This is the see-through lid over the basket and tank of a countertop ice maker. Dimensions are from the middle of the hinge axis.

- The deck it closes onto is 21.8 below. It is 225 wide, its front edge is 170 ahead, and its front corners are cut from 126 ahead. Under the hinge it is open, 165 wide, and the lid may dip into the opening as it swings.
- The fixed cover behind starts 21 ahead at deck level and leans back 18°. Its top is 6 above the axis. A notch 165 wide runs back to 7 behind the axis.
- Two pivots point inward from the notch's sides, with tips 80.1 from the middle. They are 7.5 in diameter, with vertical flats 5 apart.
- Slots about 4 wide, centred 80.5 out, lead under the cover below axis height.
- Stop blocks centred 81 out rise 4 from deck level. Their rear faces are 11.4 ahead at deck level and lean forward 13.4°.

It must stay open by itself, go on without tools and open with wet fingers. We need 200,000 a year.

The user has to see the ice, so I mould it in clear SAN with 2 mm walls. A tongue fills the cover's notch with a 0.5 mm gap, and the front follows the deck's outline.

Two cheeks, 2.6 mm thick, carry keyholes. With the lid upright, the 5.3 mm slots slide down over the pivots' flats. Once the lid is shut, the 7.5 mm height of the pivots can't pass the slots. When it is upright a small barb holds it: the pivot pushes a tongue 1.6 thick and 10 long aside by 0.4 mm, a strain of 1.5 x 1.6 x 0.4 / 10², about 1%, which SAN bears.

Each cheek has a tail that runs back through the cover's slot and meets its stop block at 95°, so the lid leans back and stays. Tabs 5 mm proud on both sides give wet fingers an edge. Slides form the keyholes, and the parting line steps up behind the seam.

The part in FreeCAD (millimetres):

```python
"""Lid, shut. The middle of the hinge axis is at (0, 25, 283.8); z points up and the front faces -y."""

from math import cos, radians, sqrt, tan
import FreeCAD as App
import Part
from FreeCAD import Vector

DRAFT, PLAY = 0.7, 0.3
THIN = 2
THICK = 2.5
SIDES = (-1, 1)
HALF_WIDTH, BOW = 112.5, 1.3
BODY = ((88.5, 145.5, 12), (HALF_WIDTH, 133, 14), (HALF_WIDTH, -101, 18), (72, -144, 20))
DECK_Z = 262
EAVES_Z = 276
TOP_Z = 290
SHELL_TOP = DECK_Z - THICK
TOP = ((80, 129.5, 8), (92, 122.5, 9), (96, -86, 10), (61, -123, 12))
CROWN_SAG, FIELD_Z, FIELD_BEVEL = 3, TOP_Z - 0.25, 58
FIELD = ((56, 116, 8), (80, 96, 8), (82, -87, 8), (58, -110, 8))
SEAM_Y, SEAM_LEAN, SEAM_GAP = 4, 18, 0.5
SEAM_TOP = SEAM_Y + (TOP_Z - DECK_Z) * tan(radians(SEAM_LEAN))
NOTCH_X = 82.5
HINGE_Y = 25
HINGE_Z = 283.8
HINGE_D = 7.5
HINGE_FLAT = 5
TONGUE_R, TONGUE_Z = 6.4, 282
CHEEK_X, CHEEK_T, CHEEK_FRONT, CHEEK_DEPTH = 80.5, 2.6, 45, 17
CHEEK_TIP = Vector(0, 24, -9)
CATCH_L, CATCH_T, CATCH_H = 10, 1.6, 0.7
TAB, TAB_Y = (5, 22), -78.5


def inset_corners(corners, inset, bow):
    """The right-hand corners from front to back, with all sides and both ends moved in by the inset."""
    right = [Vector(x, y, 0) for x, y, _ in reversed(corners)]
    flanks = []
    for a, b in zip(right, right[1:]):
        along = (b - a).normalize()
        flanks.append((a + Vector(-along.y, along.x, 0) * inset, along))

    def meet_end(flank, end, side):
        start, along = flank
        if not bow:
            return start + along * ((end.y - side * inset - start.y) / along.y)
        radius = (end.x ** 2 + bow ** 2) / (2 * bow)
        arm = start - Vector(0, end.y + side * (bow - radius), 0)
        reach = arm.dot(along)
        return start + along * (side * sqrt(reach ** 2 - arm.dot(arm) + (radius - inset) ** 2) - reach)

    def meet(first, second):
        (p, u), (q, v) = first, second
        return p + u * ((q - p).cross(v).z / u.cross(v).z)

    return (
        [meet_end(flanks[0], right[0], -1)]
        + [meet(a, b) for a, b in zip(flanks, flanks[1:])]
        + [meet_end(flanks[-1], right[-1], 1)]
    )


def outline(corners, z, inset=0, bow=BOW, narrowing=0):
    """A symmetric plan outline with round corners; bow curves its two ends.

    Narrowing moves it further in, about the same corner centres.
    """
    right = [Vector(x, y, 0) for x, y, _ in reversed(corners)]
    radii = [max(radius - inset, 1.5) for _, _, radius in reversed(corners)]
    centres = [inset_corners(corners, inset + radius, bow)[i] for i, radius in enumerate(radii)]

    def flank_normal(a, b):
        along = (b - a).normalize()
        return Vector(along.y, -along.x, 0)

    def end_normal(centre, end, side):
        if not bow:
            return Vector(0, side, 0)
        radius = (end.x ** 2 + bow ** 2) / (2 * bow)
        return (centre - Vector(0, end.y + side * (bow - radius), 0)).normalize()

    normals = (
        [end_normal(centres[0], right[0], -1)]
        + [flank_normal(a, b) for a, b in zip(right, right[1:])]
        + [end_normal(centres[-1], right[-1], 1)]
    )
    rounds = []
    for centre, radius, n, m in zip(centres, radii, normals, normals[1:]):
        middle = (n + m).normalize()
        rounds.append([centre + Vector(0, 0, z) + d * (radius - narrowing) for d in (n, middle, m)])
    rounds += [[Vector(-p.x, p.y, p.z) for p in reversed(points)] for points in reversed(rounds)]

    back = corners[0][1] + bow - inset - narrowing
    front = corners[-1][1] - bow + inset + narrowing
    edges = []
    for points, following in zip(rounds, rounds[1:] + rounds[:1]):
        edges.append(Part.Arc(*points).toShape())
        a, b = points[-1], following[0]
        if bow and a.x * b.x < 0:
            edges.append(Part.Arc(a, Vector(0, back if a.y > 0 else front, z), b).toShape())
        else:
            edges.append(Part.LineSegment(a, b).toShape())
    return Part.Wire(edges)


def tub(corners, start, end, inset=0, draft=DRAFT, bow=0):
    """An outline carried from one height to another, narrowing by its draft."""
    narrowing = (end - start) * tan(radians(draft))
    return Part.makeLoft(
        [outline(corners, start, inset, bow), outline(corners, end, inset, bow, narrowing)], True, True
    )


def prism(points, direction):
    """A closed polygon, extruded."""
    return Part.Face(Part.makePolygon(points + points[:1])).extrude(direction)


def hood(inset):
    """The bevelled, crowned form that cover and lid share; the flat field rises out of the crown toward both ends."""
    reach = BODY[0][1] + 5
    sections = [
        outline(BODY, DECK_Z - inset, inset),
        outline(BODY, EAVES_Z - 0.45 * inset, inset + PLAY),
        outline(TOP, TOP_Z + 1 - inset, 0.4 * inset),
    ]
    x = -2 * HALF_WIDTH
    a = Vector(x, -reach, TOP_Z - CROWN_SAG - inset)
    b = Vector(x, reach, TOP_Z - CROWN_SAG - inset)
    arc = Part.Arc(a, Vector(x, 0, TOP_Z - inset), b).toShape()
    rest = Part.makePolygon([b, Vector(x, reach, SHELL_TOP - 5), Vector(x, -reach, SHELL_TOP - 5), a])
    crown = Part.Face(Part.Wire([arc] + rest.Edges)).extrude(Vector(4 * HALF_WIDTH, 0, 0))
    form = Part.makeLoft(sections, True, True).common(crown)
    if not inset:
        top = max(form.Faces, key=lambda f: f.CenterOfMass.z)
        form = form.makeFillet(4, top.Edges)
    return form.fuse(tub(FIELD, FIELD_Z - inset - CROWN_SAG, FIELD_Z - inset, inset / 2, FIELD_BEVEL, BOW))


def lid_form(inset):
    half, radius, low = NOTCH_X - SEAM_GAP - inset, TONGUE_R - inset, TONGUE_Z - inset
    if inset:
        origin, lean, gap = Vector(0, SEAM_TOP, TOP_Z), DRAFT, 0
    else:
        origin, lean, gap = Vector(0, SEAM_Y, DECK_Z), -SEAM_LEAN, SEAM_GAP
    front = Part.makeBox(400, 400, 400, Vector(-200, -400 - gap, -200))
    front = front.rotated(Vector(0, 0, 0), Vector(1, 0, 0), lean).translated(origin)

    diagonal = radius * cos(radians(45))
    x = -HALF_WIDTH
    a = Vector(x, HINGE_Y + radius, HINGE_Z)
    b = Vector(x, HINGE_Y, HINGE_Z + radius)
    arc = Part.Arc(a, Vector(x, HINGE_Y + diagonal, HINGE_Z + diagonal), b).toShape()
    rest = Part.makePolygon([
        b,
        Vector(x, HINGE_Y, TOP_Z + 2),
        Vector(x, 0, TOP_Z + 2),
        Vector(x, 0, low),
        Vector(x, HINGE_Y + radius + 0.1, low),
        a,
    ])
    tongue = (
        Part.Face(Part.Wire([arc] + rest.Edges))
        .extrude(Vector(2 * HALF_WIDTH, 0, 0))
        .common(tub(((half, 50, 2), (half, -20, 2)), TONGUE_Z - 3, TOP_Z + 3))
        .fuse(front)
    )
    return hood(inset).common(tongue)


def cheek(side):
    """Carries a keyhole; its tail runs under the cover and stops the open lid, and its front tapers out under the lid's top."""
    x, y, low = side * CHEEK_X, HINGE_Y - 2 * CHEEK_TIP.y, HINGE_Z - CHEEK_DEPTH - 1
    wide = CHEEK_T / 2
    narrow = wide - (TOP_Z - low) * tan(radians(DRAFT))
    blade = prism(
        [Vector(x - wide, y, TOP_Z), Vector(x + wide, y, TOP_Z), Vector(x + narrow, y, low), Vector(x - narrow, y, low)],
        Vector(0, 4 * CHEEK_TIP.y, 0),
    )
    points = [(-CHEEK_FRONT, 5), (0, -CHEEK_DEPTH), (CHEEK_TIP.y, CHEEK_TIP.z), (CHEEK_TIP.y, 0), (0, 0), (0, 5)]
    origin = Vector(-HALF_WIDTH, HINGE_Y, HINGE_Z)
    return prism([origin + Vector(0, u, v) for u, v in points], Vector(2 * HALF_WIDTH, 0, 0)).common(blade)


def keyhole(side, length):
    """Takes a pivot while the lid stands upright: its flats snap in past the barb on a slender tongue."""
    bore, half = (HINGE_D + PLAY) / 2, (HINGE_FLAT + PLAY) / 2
    barb, slit = bore - 0.5, -half - CATCH_T
    origin = Vector(side * (CHEEK_X - CHEEK_T / 2 - PLAY), HINGE_Y, HINGE_Z)
    points = [
        (0, half), (0, 0), (barb - 1.4, 0), (barb - 1.4, slit - 1), (barb + CATCH_L, slit - 1), (barb + CATCH_L, slit), (barb - 0.4, slit),
        (barb - 0.4, -half), (barb, CATCH_H - half), (barb + 0.6, CATCH_H - half), (barb + 4, -half),
        (CHEEK_TIP.y + 1, -half), (CHEEK_TIP.y + 1, half),
    ]
    slot = prism([origin + Vector(0, u, v) for u, v in points], Vector(side * length, 0, 0))
    return Part.makeCylinder(bore, length, origin, Vector(side, 0, 0)).fuse(slot)


part = lid_form(0).cut(lid_form(THIN))
for s in SIDES:
    part = part.fuse(cheek(s))
for s in SIDES:
    part = part.cut(keyhole(s, 2 * THIN))

root, reach = (TAB[1] + 2) / 2, TAB[0] + 1
tip = root - reach / tan(radians(80))
corner = Vector(HALF_WIDTH - 1, TAB_Y, DECK_Z)
tab = prism(
    [corner + Vector(u, v, 0) for u, v in ((0, -root), (reach, -tip), (reach, tip), (0, root))],
    Vector(0, 0, THICK),
)
outer = [
    e for e in tab.Edges
    if all(abs(v.X - corner.x - reach) < 1e-6 for v in e.Vertexes)
    and abs(e.Vertexes[0].Z - e.Vertexes[-1].Z) > 1
]
tab = tab.makeFillet(2, outer)
part = part.fuse(tab).fuse(tab.mirror(Vector(0, 0, 0), Vector(1, 0, 0)))

result = part.removeSplitter()
Part.show(result)
```
